- Holds a spray hose under the outer arm of a folding drone.
- Datum: the arm tube's axis. The tube is round, 30 mm across, anodised aluminium, and must not be drilled here.
- The hose is 6 mm across and runs along the tube's underside, with its axis no more than 25 mm below the datum. It has to slide endwise when the arm folds.
- The clip goes on over the tube's free end, before the motor is fitted, and must then stay where it is put.
- Load: 0.2 m of full hose, under 1 N even in a 3 g landing, plus vibration from the rotor.
- Pesticide, sun, daily hosing.
- Yearly need: 6,000.

With less than 1 N to carry, the clip only has to grip the tube and leave the hose free. It is a slit ring, 30 mm in the bore and 8 mm wide, with a 2.5 mm wall. An M3 screw beside the tube draws it tight. The slit is 1.5 mm wide.

I use unfilled PA6, because the ring must bend as the slit closes, and a glass-filled grade gives less before it cracks.

The eye sits 22.5 mm below the tube's axis. Its 9 mm bore leaves 1.5 mm round the hose, so the hose slides when the arm folds. Between the two bores stands 3 mm of plastic.

All side faces taper by 0.6 degrees from the middle, so the flat shape leaves a simple two-part mould. Only the screw's hole is drilled, since it lies across the mould's draw.

The model, in build123d:

```python
"""Hose clip. A slit ring that a screw draws tight on the outer tube; the hose runs through its eye."""

from collections import namedtuple
from math import radians, tan
from build123d import *

FINE_DRAFT = 0.6
CLEAR = {3: 3.4, 4: 4.5, 5: 5.5}  # clearance holes
TUBE_D = 30
HOSE_CLIP_W = 8
HOSE_EYE_D = 9
HOSE_EYE_Z = -22.5
HOSE_CLIP_WALL = 2.5
HOSE_PINCH_Y, HOSE_PINCH_HALF, HOSE_SLIT = -21.5, 4.5, 1.5
Z = Vector(0, 0, 1)
CUT = Mode.SUBTRACT


def slope(angle):
    return tan(radians(angle))


def facing(point, way):
    return Plane(Vector(point), z_dir=Vector(way))


def inset(points, by):
    """A convex anticlockwise outline with every side moved inward."""
    moved = []
    for a, b, c in zip([points[-1], *points], points, [*points[1:], points[0]]):
        u, v = ((Vector(q) - Vector(p)).normalized() for p, q in ((a, b), (b, c)))
        corner = Vector(b) + Z.cross(u + v) * (by / (1 + u.dot(v)))
        moved.append((corner.X, corner.Y))
    return moved


def outline(points, plane=Plane.XY, corner=0):
    with BuildSketch(plane) as sketch:
        Polygon(*points, align=None)
        if corner:
            fillet(sketch.vertices(), corner)
    return sketch.sketch


def rectangle(x0, x1, y0, y1):
    return [(x0, y0), (x1, y0), (x1, y1), (x0, y1)]


def spun(profile, plane=Plane.XY, mode=Mode.ADD, arc=360):
    """Revolves (radius, height) corners about the plane's normal."""
    section = outline(profile, Plane(plane.origin, x_dir=plane.x_dir, z_dir=-plane.y_dir))
    return revolve(section, Axis(plane.origin, plane.z_dir), arc, mode=mode)


def post(d, height, plane=Plane.XY, taper=0, mode=Mode.ADD):
    """A round boss or hole of diameter d at the plane."""
    return spun([(0, 0), (d / 2, 0), (d / 2 - abs(height) * slope(taper), height), (0, height)], plane, mode)


def drafted(points, z0, z1, taper, plane=Plane.XY, mode=Mode.ADD, corner=0):
    """A convex prism that narrows from z0 to z1."""
    ends = [outline(points, plane.offset(z0), corner), outline(inset(points, abs(z1 - z0) * slope(taper)), plane.offset(z1), corner)]
    return loft(ends, ruled=True, mode=mode)


Drilled = namedtuple("Drilled", "at along d depth tap sink", defaults=(0, 0))


def pattern(feature, rows, mode=Mode.ADD):
    """One feature for each row of its sizes, added or cut together."""
    with BuildPart():
        solids = [feature(*row, mode=Mode.PRIVATE) for row in rows]
    if solids:
        add(solids, mode=mode)


def drilled_hole(at, along, d, depth, tap, sink, mode):
    """With its 118 degree point; a thread is plain, at its major diameter."""
    r = d / 2
    mouth = [(tap[0] / 2, 0), (tap[0] / 2, tap[1]), (r, tap[1])] if tap else [(sink / 2, 0), (r, sink / 2 - r)] if sink else [(r, 0)]
    return spun([(0, 0), *mouth, (r, depth), (0, depth + r / slope(59))], facing(at, along), mode)


def drill(holes):
    pattern(drilled_hole, holes, CUT)


HOSE_CLIP_HOLES = [Drilled((0, HOSE_PINCH_Y, HOSE_PINCH_HALF), -Z, CLEAR[3], 2 * HOSE_PINCH_HALF + 1)]
drilled = True

half, eye = HOSE_CLIP_W / 2, Plane.YZ.shift_origin((0, 0, HOSE_EYE_Z))
lug = rectangle(HOSE_PINCH_Y - 4, -TUBE_D / 2, -HOSE_PINCH_HALF, HOSE_PINCH_HALF)
with BuildPart() as clip:
    for way in (half, -half):
        post(TUBE_D + 2 * HOSE_CLIP_WALL, way, Plane.YZ, FINE_DRAFT)
        post(HOSE_EYE_D + 3.2, way, eye, FINE_DRAFT)
        drafted(lug, 0, way, FINE_DRAFT, Plane.YZ)
    for way in (half, -half):
        post(TUBE_D, way, Plane.YZ, -FINE_DRAFT, CUT)
        post(HOSE_EYE_D, way, eye, -FINE_DRAFT, CUT)
        drafted(rectangle(HOSE_PINCH_Y - 5, 0, -HOSE_SLIT / 2, HOSE_SLIT / 2), 0, way, -FINE_DRAFT, Plane.YZ, CUT)
    if drilled:
        drill(HOSE_CLIP_HOLES)

result = clip.part
```
